This part holds a track's gear motor on a sliding carriage inside the hull of a tracked robot. Take the motor's mounting face as z = 0, with its shaft along +z and x pointing away from the driven axle.

- Motor: body up to 60 mm across, boss 32 mm across, four M4 threads on a 40 mm circle at 45°.
- Carriage: a flat face at z = 28, with four M4 threads at x = 1.5 ± 14, y = ±40. Only the motor's side can be reached with a key. The carriage slides under two gibs, whose lips reach in to y = ±46.6 between z = 23 and 27.9.
- Chain: it leaves toward -x between z = 13.6 and 27.1. It is 27 mm to each side of the centre line at the shaft and 32 mm at x = -26.

The chain pulls with up to 790 N. As it wears, the motor must move 4 mm toward +x; fitting a new chain takes 1 mm the other way. It is dry in there. We need eight a year.

The chain has to run between the motor's face and the carriage, so the mount is a bridge: a 6 mm plate on two feet, 28 mm high in all. The opening between the feet is 68 mm. At the mount's edge the chain spreads to 32 mm each side, which leaves just under 2 mm.

It is milled from a block of 6061-T6, from both sides. One piece keeps the motor's face parallel to the carriage with no joint within the mount to slip under the 790 N pull.

The plate is 52 x 92 mm, which leaves 0.6 mm to each gib. Each foot is 12 mm wide and carries two slots with 5 mm of travel, which cover the 4 mm of wear and 1 mm of slack. The slots are 8 mm wide from the motor's side, so the M4 heads sink in and bear on the last 6.5 mm of the foot. A key reaches them past the motor. The 32 mm bore centres the motor on its boss.

The model, in build123d:

```python
"""Motor mount."""

import math
from build123d import *

CLEAR = {3: 3.4, 4: 4.5, 5: 5.5, 6: 6.6, 8: 9.0}
LEAD_IN = 0.5  # chamfer on bores, spigots and shaft ends
HULL_X = 100
SIDE_T = 6
INSIDE_X = HULL_X - SIDE_T
CARRIAGE_T = 6
CARRIAGE_X = INSIDE_X - CARRIAGE_T
MOUNT_X, MOUNT_T, MOUNT_W, MOUNT_H, MOUNT_GAP, MOUNT_FOOT = 60, 6, 52, 92, 68, 6.5
MOUNT_SCREWS, MOUNT_TAKE_UP = [(y, z) for y in (-14, 14) for z in (-40, 40)], 5  # the mount's own slots take up the drive chain
TRACK_MOTOR_PCD, TRACK_MOTOR_BOSS = 40, 32


def ring_of(pcd, count, start=0):
    return [(pcd / 2 * math.cos(a), pcd / 2 * math.sin(a)) for a in (math.radians(start + k * 360 / count) for k in range(count))]


def on_top(points, z=0):
    return [Pos(x, y, z) for x, y in points]


def underneath(points, z=0):
    return [Pos(x, y, z) * Rot(180, 0, 0) for x, y in points]


def half_section(*corners):
    """Half the section of a round piece, from corners (diameter, z) or (diameter, z, chamfer)."""
    points = [Vector(c[0] / 2, 0, c[1]) for c in corners]
    outline = []
    for k, corner in enumerate(corners):
        beside = (points[k - 1], points[(k + 1) % len(points)])
        outline += [points[k] + (p - points[k]).normalized() * corner[2] for p in beside] if len(corner) > 2 else [points[k]]
    return Face(Wire.make_polygon(outline))


def cut(*corners):
    """Takes a round hollow out at each current location; the corners run from its mouth down."""
    add(Solid.revolve(half_section((0, corners[0][1]), *corners, *([(0, corners[-1][1])] if corners[-1][0] else [])), 360, Axis.Z), mode=Mode.SUBTRACT)


def drilled(d, depth):
    cut((d, 0), (d, -depth))


def seat(d, depth):
    """A bore that fits, with its lead-in."""
    cut((d + 2 * LEAD_IN, 0), (d, -LEAD_IN), (d, -depth))


UP = (Align.CENTER, Align.CENTER, Align.MIN)

height = CARRIAGE_X - MOUNT_X
with BuildPart() as part:
    with BuildSketch():
        RectangleRounded(MOUNT_W, MOUNT_H, 6)
    extrude(amount=height)
    with Locations((0, 0, MOUNT_T)):
        Box(MOUNT_W, MOUNT_GAP, height, align=UP, mode=Mode.SUBTRACT)  # the chain runs between the feet
    with BuildSketch():
        with Locations(*MOUNT_SCREWS):
            SlotCenterToCenter(MOUNT_TAKE_UP, 8)
    extrude(amount=height - MOUNT_FOOT, mode=Mode.SUBTRACT)
    with BuildSketch():
        with Locations(*MOUNT_SCREWS):
            SlotCenterToCenter(MOUNT_TAKE_UP, CLEAR[4])
    extrude(amount=height, mode=Mode.SUBTRACT)
    with Locations(*underneath([(0, 0)])):
        seat(TRACK_MOTOR_BOSS, MOUNT_T)
    with Locations(*on_top(ring_of(TRACK_MOTOR_PCD, 4, 45), MOUNT_T)):
        drilled(CLEAR[4], MOUNT_T)

result = part.part
```
